- Ties together the tops of the two posts on which a folding propeller's blades turn. A thicker clamp holds the posts' lower ends.
- Datum: the rotor axis. Posts at y = ±36 mm; each ends in a pilot 7.96 mm across and 2.3 mm long.
- An M5 bolt with a 10 mm washer clamps the strap on each post.
- Each blade pulls outward with up to 2.4 kN, shared about equally by the post's two ends.
- Four M4 socket screws (7 mm heads, 3 mm key) lie below the strap at x, y = ±9.9 mm. They must come out with the strap in place.
- Spins at up to 67 turns a second, in spray.
- 900 are needed a year.

The strap is loaded in plain tension, 1.2 kN from each side, so a flat bar is enough. It is laser cut from 2.5 mm 6061, tumbled and anodised. The 8 mm post holes are reamed in the same jig as the clamp's, which keeps the posts parallel.

The plate is slightly thicker than the pilots are long, so the bolt presses the strap onto the post's shoulder and not on the pilot's end.

The waist is 11 mm wide: 1,200 / (11 x 2.5) = 44 MPa. Its edge lies 5.5 mm from the centre line. The screw heads begin at 6.4 mm, so key and screws pass, and the propeller comes off without being taken apart. The ends widen to 22 mm round the holes, and 10 mm fillets lead into them.

The model, in build123d:

```python
"""Propeller strap."""

from functools import cache
from build123d import *

BLADE_PIVOT = 36
POST_PILOT_D = 8
PROP_STRAP_T = 2.5
PROP_END_R = 11
PROP_WAIST = 11
BLADE_PIVOTS = [(0, BLADE_PIVOT), (0, -BLADE_PIVOT)]


@cache
def make_prop_strap():
    """Ties the tops of the two blade posts; its waist lets a key past, so that the propeller comes off whole."""
    with BuildPart() as strap:
        with BuildSketch() as bar:
            Rectangle(PROP_WAIST, 2 * BLADE_PIVOT)
            with Locations(BLADE_PIVOTS):
                Circle(PROP_END_R)
            fillet([v for v in bar.vertices() if abs(abs(v.X) - PROP_WAIST / 2) < 0.01], 10)
        extrude(amount=PROP_STRAP_T)
        with Locations(BLADE_PIVOTS):
            Hole(POST_PILOT_D / 2)
    return strap.part


result = make_prop_strap()
```
